- Turns air pressure into thrust in a 16 H8 cylinder, and carries the magnet that works position switches outside the wall.
- Datum: the face toward the rod.
- Piston rod: an 8 mm shoulder meets this face. A 5.03 mm stem passes through, and its end is spun out to a 7 mm cone, 1 mm high, flush with the far face.
- Elastic stops, 14.5 x 10.5 mm, face both sides. They stand 85 mm apart, and the stroke is 75 mm.
- Seal to carry: double-acting ring 16 x 10 x 2.
- Magnet to carry: split elastic ring 15.4 x 11 x 2.8.
- Loads: 10 bar in service, 15 bar proof; 1.4 kN from either stop. Side load is carried elsewhere.
- Up to 500 mm/s on greased walls and dry air.
- Yearly need: 12,000.

Stops 85 mm apart and a 75 mm stroke leave exactly 10 mm of length for seal, magnet and three lands. I turn the piston from 6061-T6, which is light and does not shunt the magnet's field.

The seal groove is 2.65 wide on a 10 mm floor, the magnet groove 3 wide on 11 mm. Both rings spring in, so the piston stays in one piece. The front land is 1.8 mm thick. A stop pressing at a mean radius of 6.25 mm bends it about the groove floor: 1,400 / (2π x 5) x 1.25 x 6 / 1.8² = about 100 MPa. The rear land, 1.5 mm thick on a larger floor, sees about 80 MPa.

The outside is 15.88 mm, so the seal, not the metal, runs on the wall. The 5 mm bore grips the stem, and a 90° countersink takes its spun end.

CAD program (CadQuery, mm):

```python
"""Piston. Its face toward the rod is z = 0."""

import cadquery as cq

BORE = 16
EDGE_BREAK = 0.3
STEM_D = 5
RIVET_D = 7
PISTON_L, PISTON_PLAY = 10, 0.12
PISTON_SEAL_Z, PISTON_SEAL_W, PISTON_SEAL_D = 1.8, 2.65, 10  # groove
MAGNET_Z = 5.5
MAGNET_W = 3
MAGNET_ID = 11

r = (BORE - PISTON_PLAY) / 2
piston = cq.Workplane("XY").circle(r).extrude(PISTON_L).edges("%CIRCLE").chamfer(EDGE_BREAK)

for d, z, width in ((PISTON_SEAL_D, PISTON_SEAL_Z, PISTON_SEAL_W), (MAGNET_ID, MAGNET_Z, MAGNET_W)):
    piston = piston.cut(
        cq.Workplane("XY").workplane(offset=z).circle(BORE / 2).circle(d / 2).extrude(width)
    )

piston = (
    piston.faces(">Z")
    .workplane(origin=(0, 0, PISTON_L))
    .cskHole(STEM_D, RIVET_D, 90)
    .faces("<Z")
    .edges(cq.selectors.RadiusNthSelector(0))
    .chamfer(EDGE_BREAK)
)

result = piston
```
